We want the robot's control board held above the battery, with its plugs easy to get at from above. The battery's top is flat, and a spot 60 wide and 40 deep is free on it for a foot. The battery is shrink-wrapped, so it can't take screws, and the board must come away by hand when the battery is serviced.

The board is 46 wide and 96 long. From its lower edge, M3 holes lie at 14 and 90, 18 either side of the middle. Its solder side needs at least 3 mm of air.

A coil of network lead lies on the battery too. From about 35 mm in front of the foot's rear edge it is up to 25 high, and it must pass under the board. The plugs sit 81 to 91 from the board's lower edge. Count on 5 N there when someone pulls one. Indoors, 100 a year.

Flat on the battery, the board would lie where the coil is. Upright, its plugs would face sideways, and every pull would still pry at the foot. Leaning at 35 degrees it faces mostly upward and leaves a wedge of room below.

So the bracket is one strip of 1.5 mm 5052-H32, 46 wide like the board, folded back over its own foot. The inside radius is 1.5. The coil comes in under the leaning leg at about 35 from the fold. There the leg's underside is 29 above the foot's, which clears the coil by 4 plus the pad's thickness. At 64 it is nearly 50.

The foot is 32 long, enough for a 44 x 28 hook-and-loop pad. That needs no screws in the wrap and peels off by hand. A pull on the upper plugs pries at it too: 5 x 91 = 455 N mm about the pad's rear edge, or 3 x 455 / (44 x 28²) = 0.04 MPa at its front edge. Common hook-and-loop lets go at about that, so one hand must hold the board's upper edge while the other pulls a plug.

The leg runs 96 past the bend, the board's full length. Four 4.2 holes take press-in M3 standoffs, 6 long. They end flush with the back and hold the board 4.5 off the sheet. The holes are drilled after bending, so that the fold's error doesn't shift them. With 5 N at about 92 from the fold, the sheet sees 460 / 17 = 27 MPa.

The model, in CadQuery:

```python
"""Board bracket. Folded back over its foot; the middle of the bend lies over the origin."""

import math
import cadquery as cq

SHEET_T = 1.5
STANDOFF_D = 4.2
CONTROL_BOARD = (46, 96)
CONTROL_HOLES = ((-18, 14), (18, 14), (-18, 90), (18, 90))
CONTROL_LEAN = 35
CONTROL_FOOT = 32


def polar(radius, angle):
    return radius * math.cos(math.radians(angle)), radius * math.sin(math.radians(angle))


def bend_point(radius, angle, along=0):
    """A point around the middle of the bend, moved along the leaning leg."""
    y, z = polar(radius, angle)
    dy, dz = polar(along, CONTROL_LEAN)
    return y + dy, 2 * SHEET_T + z + dz


inside, outside = SHEET_T, 2 * SHEET_T  # radii of the bend
bend_end = 90 + CONTROL_LEAN
bend_middle = (270 + bend_end) / 2

# outside of the leaning leg, where the bend ends
CONTROL_SEAT = cq.Plane(
    origin=(0, *bend_point(outside, bend_end)),
    xDir=(1, 0, 0),
    normal=(0, *polar(1, bend_end)),
)

part = (
    cq.Workplane("YZ")
    .moveTo(CONTROL_FOOT, 0)
    .lineTo(0, 0)
    .threePointArc(bend_point(outside, bend_middle), bend_point(outside, bend_end))
    .lineTo(*bend_point(outside, bend_end, CONTROL_BOARD[1]))
    .lineTo(*bend_point(inside, bend_end, CONTROL_BOARD[1]))
    .lineTo(*bend_point(inside, bend_end))
    .threePointArc(bend_point(inside, bend_middle), (0, SHEET_T))
    .lineTo(CONTROL_FOOT, SHEET_T)
    .close()
    .extrude(CONTROL_BOARD[0] / 2, both=True)
)

holes = (
    cq.Workplane(CONTROL_SEAT)
    .pushPoints(CONTROL_HOLES)
    .circle(STANDOFF_D / 2)
    .extrude(-SHEET_T)
)

result = part.cut(holes)
```
